This is the clear vessel of a reusable screw-cap culture tube, 500,000 a year: it holds 24 mL of medium below the cap, stands on a bench or in 20.5 mm rack holes, and may weigh 18 g. Measured down from its rim, the neck has a one-start right-hand 20-415 thread (19.7 mm over, 17.6 mm root, 3.175 mm pitch, 2.5 turns from 0.9 mm down) and stays narrower than that thread for 18.5 to 19.2 mm; the cap's skirt reaches 14.4 mm down, its seal ring presses on the rim at 16.7 mm diameter with up to 335 N, a 12 mm nozzle enters the mouth, and the base may lie at most 155 mm down. It must survive a 1 m drop, neutral detergent and five unloaded steam cycles at 121 °C.

Clarity, steam and the drop together point to polycarbonate. The neck is narrower than a body that fills the rack hole, so a straight moulding core would leave a heavy wall. I blow the tube instead, with an even 1.7 mm wall.

A 20 mm body has a 16.6 mm bore, and 24 mL reaches about 113 mm. The shoulder starts at 118.5 mm and the rim is at 139.4 mm. The shoulder narrows to 19.7 mm at 18.9 mm below the rim, as the neck standard needs.

After blowing, the rim is faced for the seal and the neck bored to 14.8 mm, which leaves 1.4 mm under the thread root. A 0.5 mm lead-in leaves a 0.9 mm flat centred on the seal ring. The thread is drawn as a plain band at 19.9 mm, the nominal shared with the cap, and tooled at 19.7 mm.

The base is pushed up 0.5 mm, and a 0.3 mm relief keeps the pinch seam off the bench.

CAD program (FreeCAD, mm):

```python
"""Tube, standing on Z = 0 with Z up; the rim, from which the brief measures down, is at Z = 139.4."""

import math

import FreeCAD as App
import Part
from FreeCAD import Vector

BODY_D = 20  # goes into racks for 20 mm tubes
SKIRT_Z = 125  # base to the cap's lower edge
WALL = 1.7
HEEL_R = 3
PUSH_UP_D = 11
PUSH_UP_H = 0.5
RELIEF_H = 0.3  # under the base, to keep its pinch seam off the bench
RELIEF_R = 6
SHOULDER_Z = 118.5
NECK_Z = 124
BLEND_R = 2  # shoulder into neck
BORE_D = 14.8  # straight through the neck
LEAD_IN = 0.5  # at the mouths of tube and cap
NECK_THREAD_D = 19.7  # as the neck is tooled
CAP_THREAD_D = 20.1  # as the cap is tooled
THREAD_D = (NECK_THREAD_D + CAP_THREAD_D) / 2  # both are drawn at this size
ROOT_D = 17.6
PITCH = 3.175
TURNS = 2.5
LEAD_H = 0.9  # rim to the start of the thread
CAP_H = 16.5
RIM_DEPTH = 2.1  # top of the shut cap to the tube's rim
RIM_Z = CAP_H - RIM_DEPTH
TUBE_H = SKIRT_Z + RIM_Z
THREAD_L = TURNS * PITCH
NECK_THREAD_Z = TUBE_H - LEAD_H - THREAD_L
thread_d = THREAD_D

body, neck, bore = BODY_D / 2, ROOT_D / 2, BORE_D / 2


def point(r, z):
    return Vector(r, 0, z)


def arc(center, start, end):
    """The shorter arc about center from start to end."""
    middle = (start - center) + (end - center)
    middle.normalize()
    middle = center + middle * (start - center).Length
    return Part.Arc(start, middle, end).toShape()


# Arc centres: pushed-up base, heel, shoulder, and blend into the neck
push_up_r = ((PUSH_UP_D / 2) ** 2 + PUSH_UP_H**2) / (2 * PUSH_UP_H)
push_up_c = point(0, PUSH_UP_H - push_up_r)
heel_c = point(body - HEEL_R, HEEL_R)
shoulder_r = ((body - neck) ** 2 + (NECK_Z - SHOULDER_Z) ** 2) / (2 * (body - neck))
shoulder_c = point(body - shoulder_r, SHOULDER_Z)
blend_x = neck + BLEND_R
blend_z = SHOULDER_Z + math.sqrt((shoulder_r + BLEND_R) ** 2 - (blend_x - shoulder_c.x) ** 2)
blend_c = point(blend_x, blend_z)

# Outside, from the middle of the base up to the neck
base = point(0, PUSH_UP_H)
ring = point(PUSH_UP_D / 2, 0)
heel_low = point(body - HEEL_R, 0)
heel_top = point(body, HEEL_R)
shoulder = point(body, SHOULDER_Z)
blend_low = shoulder_c + (blend_c - shoulder_c) * (shoulder_r / (shoulder_r + BLEND_R))
blend_top = point(neck, blend_z)

# Inside, one wall in, from the bore down to the middle of the floor
bore_z = SHOULDER_Z + math.sqrt((shoulder_r - WALL) ** 2 - (bore - shoulder_c.x) ** 2)
bore_low = point(bore, bore_z)
in_shoulder = point(body - WALL, SHOULDER_Z)
in_heel_top = point(body - WALL, HEEL_R)
in_heel_low = point(body - HEEL_R, WALL)
in_ring = point(math.sqrt((push_up_r + WALL) ** 2 - (WALL - push_up_c.z) ** 2), WALL)
floor = point(0, PUSH_UP_H + WALL)

edges = [
    arc(push_up_c, base, ring),
    Part.makeLine(ring, heel_low),
    arc(heel_c, heel_low, heel_top),
    Part.makeLine(heel_top, shoulder),
    arc(shoulder_c, shoulder, blend_low),
    arc(blend_c, blend_low, blend_top),
]
# 20-415 neck thread, then the straight neck bore with its lead-in
edges += Part.makePolygon([
    blend_top,
    point(neck, NECK_THREAD_Z),
    point(thread_d / 2, NECK_THREAD_Z),
    point(thread_d / 2, NECK_THREAD_Z + THREAD_L),
    point(neck, NECK_THREAD_Z + THREAD_L),
    point(neck, TUBE_H),
    point(bore + LEAD_IN, TUBE_H),
    point(bore, TUBE_H - LEAD_IN),
    bore_low,
]).Edges
edges += [
    arc(shoulder_c, bore_low, in_shoulder),
    Part.makeLine(in_shoulder, in_heel_top),
    arc(heel_c, in_heel_top, in_heel_low),
    Part.makeLine(in_heel_low, in_ring),
    arc(push_up_c, in_ring, floor),
    Part.makeLine(floor, base),
]
outline = Part.Face(Part.Wire(edges))
tube = outline.revolve(Vector(0, 0, 0), Vector(0, 0, 1), 360)

# Relief across the standing ring, along the mould's parting
relief = Part.makeCylinder(
    RELIEF_R, BODY_D, Vector(-body, 0, RELIEF_H - RELIEF_R), Vector(1, 0, 0)
)
result = tube.cut(relief)
Part.show(result)
```
